A hand control for a hospital table must keep out disinfectant between its shell and its flat metal lid. Origin: the lid's reference point; all in its plane.

- Lid outline: tangent round circles at (±138, −16) of radius 9.7, (±110, −73) of radius 12.7 and a front arc about (0, 192) of radius 296.7, cut straight at y = −21.3 with 3 mm corners.
- Shell: a ledge faces the lid all round. Its inner edge lies 4.2 mm inside the lid's edge, and bulges to 8 mm from the centre of each boss.
- Seven 9 mm bosses at (±124, −30), (±90, −30), (±94, −78) and (0, −94) stop the lid, leaving 1.4 mm above the ledge.

The lid comes off for repairs, and the seal should come with it. 150 a year.

The bosses stop the lid, so the squeeze depends on thickness alone and not on how hard the screws are turned. A 2 mm sheet pressed into the 1.4 mm gap is squeezed by 30 %, enough to follow an uneven ledge without bowing the lid.

I use closed-cell foam, which does not soak up disinfectant. It has adhesive on one face, so it stays on the lid.

The outline follows the lid, and the opening follows the ledge's inner edge, which gives a band 4.2 mm wide. Round each boss it widens to a ring with a 9.6 mm hole. That is 0.3 mm clear of the boss, so no foam gets under the lid's stop, and 3.2 mm of foam still seal round it.

It is cut in one piece by laser, so there is no joint to leak and no cutting die to buy.

The part in CadQuery (millimetres):

```python
"""Lid gasket."""

import math
import cadquery as cq

KEYPAD_BACK, KEYPAD_CORNER, KEYPAD_DEPTH, KEYPAD_R = (138, -16, 13), (110, -73, 16), 108, 300
FACE_BACK = -22
LID_SCREWS = [(s * x, y) for s in (-1, 1) for x, y in ((124, -30), (90, -30), (94, -78))] + [(0, -94)]
KEYPAD_WALL = 3
LID_PLAY = 0.3
LID_BOSS = 9
LID_SEAT = (4.5, 3)
LID_GASKET_T = 2


def polar(radius, degrees, centre=(0, 0)):
    return (centre[0] + radius * math.cos(math.radians(degrees)), centre[1] + radius * math.sin(math.radians(degrees)))


def band(circles, grow=0):
    """The arcs of a band round the circles: (centre, radius, first angle, last angle) of each."""
    normals = []
    for (ax, ay, ar), (bx, by, br) in zip(circles, circles[1:] + circles[:1]):
        normals.append(math.degrees(math.atan2(by - ay, bx - ax) - math.acos((ar - br) / math.hypot(bx - ax, by - ay))))
    return [((x, y), r + grow, normals[k - 1], normals[k - 1] + (normals[k] - normals[k - 1]) % 360) for k, (x, y, r) in enumerate(circles)]


def band_outline(circles, grow=0):
    arcs = [[polar(r, angle, centre) for angle in (a, (a + b) / 2, b)] for centre, r, a, b in band(circles, grow)]
    outline = cq.Workplane("XY").moveTo(*arcs[0][0]).threePointArc(*arcs[0][1:])
    for start, middle, end in arcs[1:]:
        outline = outline.lineTo(*start).threePointArc(middle, end)
    return outline.close()


KEYPAD_PLAN = [(-KEYPAD_BACK[0], *KEYPAD_BACK[1:]), (-KEYPAD_CORNER[0], *KEYPAD_CORNER[1:]), (0, KEYPAD_R - KEYPAD_DEPTH, KEYPAD_R), KEYPAD_CORNER, KEYPAD_BACK]
POCKET_BACK = FACE_BACK + 1


def keypad_panel(inset, back):
    behind = cq.Workplane("XY", origin=(0, back, 0)).box(400, 100, LID_GASKET_T, centered=(True, False, False))
    panel = band_outline(KEYPAD_PLAN, -inset).extrude(LID_GASKET_T).cut(behind)
    return panel.edges("|Z").edges(">Y").fillet(3)


def screw_discs(radius):
    return cq.Workplane("XY").pushPoints(LID_SCREWS).circle(radius).extrude(LID_GASKET_T)


def lid_opening():
    """What the seat of the lid's gasket leaves open; the seat runs round each boss."""
    opening = keypad_panel(KEYPAD_WALL + LID_SEAT[0], POCKET_BACK - LID_SEAT[0])
    return opening.cut(screw_discs(LID_BOSS / 2 + LID_SEAT[0] - 1))


gasket = (
    keypad_panel(KEYPAD_WALL + LID_PLAY, POCKET_BACK - LID_PLAY)
    .cut(lid_opening())
    .cut(screw_discs(LID_BOSS / 2 + LID_PLAY))
)

result = gasket
```
